On each side of a robot's battery a moving motor cable passes close by, and this part keeps the two apart. The battery's side stands 125 mm from the centre line on a flat floor, and the 7 mm cable runs 137 mm out, 19 mm above that floor, moving 12 mm up and 10 mm down before it climbs away 30 mm behind the part's middle. Two M5 threads in the floor lie 147 mm out and 80 mm apart, a wall stands at 157 mm, and the 13 kg battery may lean on the part with 65 N when the robot turns or stops.

A plain angle does this: a foot on the floor and an upright between battery and cable. It is laser-cut from 2 mm S235 with one fold.

The upright's inner face is at 126 mm, so the battery drops in with 1 mm to spare. Its outer face is at 128 mm, 5.5 mm from the cable. It is 40 mm high, above the cable's highest point of 19 + 12 + 3.5 = 34.5 mm, and 98 mm long, so it still covers the cable where the climb begins.

If the battery leans with 65 N on the upper edge, the fold takes 65 × 39 = 2.5 N m. Across 98 mm of 2 mm sheet that is about 39 MPa. The foot reaches out to 154 mm, short of the wall, with two 5.5 mm holes for the screws.

The part in CadQuery (millimetres):

```python
"""Battery guide. Keeps the battery off the motor's cable; y = 0 is the robot's centre line."""

import cadquery as cq

BATTERY_SIZE = (168, 250, 210)
STRAP_T = 2
STRAP_END = 9
PACK_GUIDE_H = 40
PACK_GUIDE_FOOT = 154
PACK_GUIDE_PITCH = (80, 294)
CLEAR = {3: 3.4, 4: 4.5, 5: 5.5, 6: 6.6, 8: 9, 10: 11}
SIDES = (1, -1)

upright = BATTERY_SIZE[1] / 2 + 1 + STRAP_T / 2
back = upright - STRAP_T / 2
front = upright + STRAP_T / 2
bend = 2 * STRAP_T  # outside radius; the inside radius is STRAP_T

guide = (
    cq.Workplane("YZ")
    .moveTo(back, PACK_GUIDE_H)
    .lineTo(back, bend)
    .tangentArcPoint((back + bend, 0), relative=False)
    .lineTo(PACK_GUIDE_FOOT, 0)
    .lineTo(PACK_GUIDE_FOOT, STRAP_T)
    .lineTo(back + bend, STRAP_T)
    .tangentArcPoint((front, bend), relative=False)
    .lineTo(front, PACK_GUIDE_H)
    .close()
    .extrude(PACK_GUIDE_PITCH[0] / 2 + STRAP_END, both=True)
)
guide = (
    guide.copyWorkplane(cq.Workplane("XY", origin=(0, 0, STRAP_T)))
    .pushPoints([(i * PACK_GUIDE_PITCH[0] / 2, PACK_GUIDE_PITCH[1] / 2) for i in SIDES])
    .hole(CLEAR[5], STRAP_T)
)

result = guide
```
